A servo motor is clamped to a plate by four M6 screws, and slides 8 mm on it to tension a belt; this part takes two of the screws, 63.6 mm apart, on the plate's far side. It lies in a pocket 77 mm long, 22 mm wide and 9.5 mm deep, with 3.5 mm corner radii, and moves 4 mm to each side of the pocket's middle; the screws come up 7.5 mm through the pocket's floor, and a belt runs as little as 11 mm above that floor. In the lower of the two pockets an M4 screw, 4 mm above the floor and midway between the M6 screws, comes in across the pocket's width and draws part and motor along with 390 N. The screws are loosened whenever the belt is tensioned, with no access to hold a nut; 800 parts a year, for a dry, covered place.

Loose nuts would turn with their screws, where no spanner reaches. One bar with two threads can't turn, and it moves along with the motor.

It is sawn from bright flat bar of 12 x 8 mm, so only the ends are cut, then drilled, tapped and blackened. Steel suits threads that are tightened again at each belt adjustment; the M6 screws use 7.5 mm of them.

At 74 mm long the bar has 1.5 mm free at each end. At the limit of its travel its square corners still clear the pocket's round ones, so they need no rounding.

The M4 thread runs through the 12 mm width, in the middle of the 8 mm thickness, with 2 mm of steel above and below. There the bar is weakest: 390 N x 63.6 mm / 4 = 6.2 N m on 4 x 12² / 6 = 96 mm³ is 65 MPa, well below the 235 MPa at which this steel yields. Only the lower bar needs this thread, but both get it, so there is one part to make and none to mix up.

The model, in CadQuery:

```python
"""Nut bar. It takes two of the motor's screws. Both bars are tapped for the jack screw, so that one piece serves."""

import math
import cadquery as cq

NUT_BAR = (74, 12, 8)
MOTOR_CIRCLE = 90
MOTOR_HOLE_OFFSETS = [s * MOTOR_CIRCLE / math.sqrt(8) for s in (-1, 1)]

bar = (
    cq.Workplane("XY")
    .box(*NUT_BAR, centered=(True, True, False))
    .faces(">Z")
    .workplane()
    .pushPoints([(x, 0) for x in MOTOR_HOLE_OFFSETS])
    .hole(6)
    .faces("<Y")
    .workplane(centerOption="CenterOfBoundBox")
    .hole(4)
)

result = bar
```
